Design the bar under each long edge of a bolted lid. The lid closes a dry room that goes 30 m under water (0.3 MPa inward); a burst hose inside can raise it by 0.06 MPa outward.

Datum: the bar's top face, outer edge and front end. The bar reaches 787 mm back to the rear wall. M8 × 25 lid bolts stand 21 mm in from the outer edge, at 21 mm from the front and then every 149 mm, six in all; about 11 mm of each enters the bar. From the outer edge inward, the top must carry 8 mm left free beside a weld, a 21 mm stop frame, a 13 mm gasket groove and an 8 mm keeper. Ribs hold the bar from below, at most 219 mm apart. A hose passes about 65 mm under the top face. No bolt may open a leak path. Sixty a year.

The strip of neighbours on top sets the width: 8 + 21 + 13 + 8 = 50 mm. Flat bar of 50 × 20 mm in S235 is a stock size that welds easily, so the bar is only sawn to 787 mm and tapped.

The threads are blind, which removes the leak path without seals under the bolts. Their holes are drilled 16 mm deep at full width and tapped 13 mm deep with a bottoming tap, for bolts that enter 11 mm. The drill's point goes 2 mm deeper, so 2 mm of steel stays below; 16 mm of full thread would need a deeper hole, whose point would break through into the dry room. That gives the 20 mm thickness, well clear of the hose below.

As a beam between ribs, the bar takes at most about 160 mm of lid width: 0.3 × 160 = 48 N/mm. Over 219 mm that bends it with 48 × 219² / 12 = 192 N m, or 58 MPa.

The threads are cut after welding, so heat cannot pull them off the lid's pattern.

The part in CadQuery (millimetres):

```python
"""Long lid bar. z = 0 is the top face, y = 0 the front end and x = 0 the middle of the width; the outer edge lies at x = 25. The bar under the opposite edge is the same piece, turned end for end."""

import cadquery as cq

THIN = 6
BAR_T = 20
BODY_REAR = 772
LID_PITCH_X, LID_PITCH_Y = 122, 149
BAR_W, BAR_HALF, BAR_FRONT, BAR_REAR, BLIND_DEPTH = 50, 265, -21, BODY_REAR - THIN, 16

LONG_BAR_HOLES = [(2 * LID_PITCH_X - BAR_HALF + BAR_W / 2, k * LID_PITCH_Y - BAR_FRONT) for k in range(6)]
w = BAR_W
length = BAR_REAR - BAR_FRONT
d = 8
holes = LONG_BAR_HOLES

bar = (
    cq.Workplane("XY")
    .rect(w, length, centered=(True, False))
    .extrude(-BAR_T)
    .pushPoints(holes)
    .hole(d, BLIND_DEPTH)
)

result = bar
```
